Behind a robot's elbow three concentric shafts are driven side by side, and this gear turns the outermost, a 40 mm tube. Take as datum the rear face of the tube's ball bearing, 40 × 62 × 12, against whose inner ring the gear sits. The tube ends 20 mm behind it and has a 6 mm wide flat key from 3 to 17 mm. A fixed retaining plate with a 58 mm hole covers the first 4 mm. The driving pinion has 30 teeth of module 2, 70 mm off the axis, with its teeth 16 to 30 mm from the datum. The next shaft's bearing, 35 × 47 × 7, must be carried inside this gear from 23 to 30 mm and be free to creep 1.5 mm forward as the arm warms. Peak torque is 14 N m at up to 2,550 rpm, in grease; 400 a year.

At 70 mm centres a 30-tooth pinion needs a wheel of 40 teeth, 84 mm across. The teeth are 14 mm wide and carry only 14 / 0.04 = 350 N. I use 16MnCr5, hobbed, case-hardened and ground, for wear and a true bore.

The front nose is 47 mm across and 1 mm long, so it touches the bearing's inner ring alone. Behind it the hub is 56 mm, which passes the retaining plate with 1 mm to spare all round.

From the rear a seat of 47.02 mm is sunk 8.5 mm into the toothed part. It holds the 7 mm bearing with a sliding fit and leaves the 1.5 mm of creep in front of it. Putting the seat under the teeth saves a separate housing.

A broached keyway takes the torque, and an M4 set screw in the hub, 8 mm from the front, holds the wheel endwise.

CAD program (CadQuery, mm):

```python
"""R wheel."""

import math
import cadquery as cq


def polar(r, angle):
    return r * math.cos(math.radians(angle)), r * math.sin(math.radians(angle))


EDGE = 0.3
FLOATING = 0.02
BACKLASH = 0.04  # of a mesh, in modules
SET_M = 4
SEAT_D, SEAT_WIDTH = 47, 7
KEY_WIDTH, KEY_HEIGHT, KEY_SUNK = 6, 4, 2.5
MODULE, TEETH, BORE = 2, 40, 40
STEPS = [(47, 1), (56, 15), (84, 14)]
SCREW_AT = 8
END_FLOAT = 1.5


def half_tooth(module, teeth, radius):
    """Half the angle of a 20 degree involute tooth at that radius."""
    pitch, pressure = module * teeth / 2, math.radians(20)
    roll = math.acos(min(1, pitch * math.cos(pressure) / radius))
    return math.degrees((math.pi - BACKLASH) * module / (4 * pitch) + math.tan(pressure) - pressure - math.tan(roll) + roll)


def toothed(module, teeth, start, end):
    pitch = module * teeth / 2
    root, tip = pitch - 1.25 * module, pitch + module
    base = max(pitch * math.cos(math.radians(20)), root + 0.3 * module)
    flank = [(r, half_tooth(module, teeth, r)) for r in (base, (base + tip) / 2, tip)]
    foot = flank[0][1] + math.degrees(0.1 * module / root)
    outline = cq.Workplane("XY", origin=(0, 0, start)).moveTo(*polar(root, -foot))
    for angle in (360 * k / teeth for k in range(teeth)):
        rising = [polar(r, angle - a) for r, a in flank]
        falling = [polar(r, angle + a) for r, a in flank[::-1]]
        outline = (
            outline.lineTo(*rising[0])
            .threePointArc(rising[1], rising[2])
            .lineTo(*falling[0])
            .threePointArc(falling[1], falling[2])
            .lineTo(*polar(root, angle + foot))
            .lineTo(*polar(root, angle + 360 / teeth - foot))
        )
    return outline.close().extrude(end - start)


(end_d, end_length), (hub_d, hub_length), (_, rim_length) = STEPS
rim_start = end_length + hub_length
top = rim_start + rim_length

blank = (
    cq.Workplane("XY")
    .circle(end_d / 2)
    .extrude(end_length)
    .union(cq.Workplane("XY", origin=(0, 0, end_length)).circle(hub_d / 2).extrude(hub_length))
    .union(toothed(MODULE, TEETH, rim_start, top))
)

r = BORE / 2
mouth = (SEAT_D + FLOATING) / 2
shoulder = top - SEAT_WIDTH - END_FLOAT
gear_bore = (
    cq.Workplane("XZ")
    .polyline([
        (0, 0), (0, top), (mouth + EDGE, top), (mouth, top - EDGE),
        (mouth, shoulder), (r, shoulder), (r, EDGE), (r + EDGE, 0),
    ])
    .close()
    .revolve(360, (0, 0), (0, 1))
)

keyway_reach = r - KEY_SUNK + KEY_HEIGHT + 0.3
hub_keyway = cq.Workplane("XY").box(keyway_reach, KEY_WIDTH, top, centered=(False, True, False))

screw_hole = (
    cq.Workplane("XZ", origin=(0, 0, SCREW_AT))
    .circle(SET_M / 2)
    .extrude(-MODULE * TEETH)
)

wheel = blank.cut(gear_bore).cut(hub_keyway).cut(screw_hole)

result = wheel
```
